- Carries the moving half of a patient table on the nut of a screw jack.
- Datum: the nut's upper face, on the screw's axis. A steel disc 15 mm thick lies on it, and a second one hangs under the table's crown plate, whose underside is at 344.5 mm. The part fills the space between the discs.
- Both discs are 100 mm across with a 45 mm bore. On the lower one, screw heads 10 mm across stand on an 80 mm circle and need a key from above.
- The nut's neck, 44.5 mm across, reaches up to 34 mm. The 30 mm screw rises through the middle, nearly to the crown plate.
- Load: 5.6 kN with the heaviest patient, 10 kN at the drive's peak, straight down.
- Indoors, inside covers. 300 a year.

The screw has to rise through the part, so it is a tube. The neighbours leave a ring to put it in: wider inside than the 44.5 mm neck, and narrower outside than the 70 mm between the screw heads. Standard 2 inch pipe, 60.3 mm with a 5 mm wall, fits. It has 50.3 mm inside and leaves nearly 5 mm outside for a weld bead beside the heads.

Strength doesn't decide anything here. The section is 869 mm², so 10 kN presses it with 12 N/mm², and a tube this short and wide is far from buckling.

Mild steel welds readily to the two discs. The tube is sawn square to 314.5 mm, which is 344.5 mm less the discs, and is powder-coated after welding.

CAD program (FreeCAD, mm):

```python
"""Thrust tube. Stands on the jack's nut and carries the crown plate.
z = 0 is the tube's lower end, on top of the lower disc, 15 above the nut's upper face"""

import FreeCAD as App
import Part
from FreeCAD import Vector

PLATE = 20
FACED = PLATE - 0.5  # a plate with one face milled flat
CROWN_TOP = 690
CROWN_Z = CROWN_TOP - FACED
JACK_NUT_Z = 326
THRUST_TUBE = (60.3, 5)
THRUST_FLANGE = (100, 15)
THRUST_LENGTH = CROWN_Z - JACK_NUT_Z - 2 * THRUST_FLANGE[1]

outer = Part.makeCylinder(THRUST_TUBE[0] / 2, THRUST_LENGTH)
bore = Part.makeCylinder(THRUST_TUBE[0] / 2 - THRUST_TUBE[1], THRUST_LENGTH)

result = outer.cut(bore)
Part.show(result)
```
